Inside a sealed helium-neon tube, one piece must hold two 8 mm mirrors 127 mm apart and guide the discharge between them. Positions are from its middle, front positive.

Each mirror is pressed on with 5 N and centred by a cup of 8.02 mm bore that reaches 5 mm over the piece. One mirror is flat, the other concave, radius 450 mm; nothing adjusts them. The beam's radius grows to 0.24 mm, and only the round mode may lase.

The discharge enters and leaves sideways at ±45 mm. The rear part is sealed into a borosilicate 3.3 neck, 12.1 mm bore, from −28 mm back; gas must reach the rear opening inside that neck. An electrode disc with an 8.1 mm hole sits at 51.5 to 57.5 mm. A heating coil of 12.1 mm inside diameter covers −23.3 to 31.5 mm and holds 110 °C. Clean, 4 mbar; 1,000 a year.

Its ends do the aligning. They are lapped parallel within 10 seconds, which shifts the beam by 450 mm × 4.8×10⁻⁵ = 0.02 mm, small in the bore. The bore is 0.8 mm, a little over 3 beam radii, narrow enough to stop the wider modes.

Borosilicate 3.3 matches the neck it is sealed into. Capillary tube is shrunk onto a wire for a true bore, annealed, ground true to it, drilled and lapped.

The middle 83 mm is 12 mm thick and fills both neck and heating coil with 0.05 mm to spare for frit and cement. The last 22 mm at each end is 8 mm, to suit the mirror cups and the electrode disc.

Two 1.5 mm side ports meet the bore 90 mm apart. They lie in the thin ends, 3.5 mm beyond the shoulders. In the thick part the rear port would face the neck's wall across 0.05 mm, and the discharge could not get out.

The part in FreeCAD (millimetres):

```python
"""Spacer rod. Ground true to its bore, with ends lapped parallel within 10 seconds: the mirrors bear on them and need no aligning."""

import FreeCAD as App
import Part
from FreeCAD import Vector

ROD_D, ROD_LENGTH, ROD_END = 12, 127, 22  # it spaces the mirrors, for modes 1180 MHz apart
ROD_BORE = 0.8  # a bore of 3.4 beam radii lets only the round mode lase
PORT_D, DISCHARGE = 1.5, 90  # the discharge runs 90 between the ports, wholly within a ring magnet 102 long that surrounds the tube
MIRROR_D = 8

body_length = ROD_LENGTH - 2 * ROD_END
rod = Part.makeCylinder(ROD_D / 2, body_length, Vector(0, 0, -body_length / 2))
rod = rod.fuse(Part.makeCylinder(MIRROR_D / 2, ROD_LENGTH, Vector(0, 0, -ROD_LENGTH / 2))).removeSplitter()
rod = rod.cut(Part.makeCylinder(ROD_BORE / 2, ROD_LENGTH, Vector(0, 0, -ROD_LENGTH / 2)))
for z in (-DISCHARGE / 2, DISCHARGE / 2):
    rod = rod.cut(Part.makeCylinder(PORT_D / 2, ROD_D, Vector(0, 0, z), Vector(1, 0, 0)))

result = rod.removeSplitter()
Part.show(result)
```
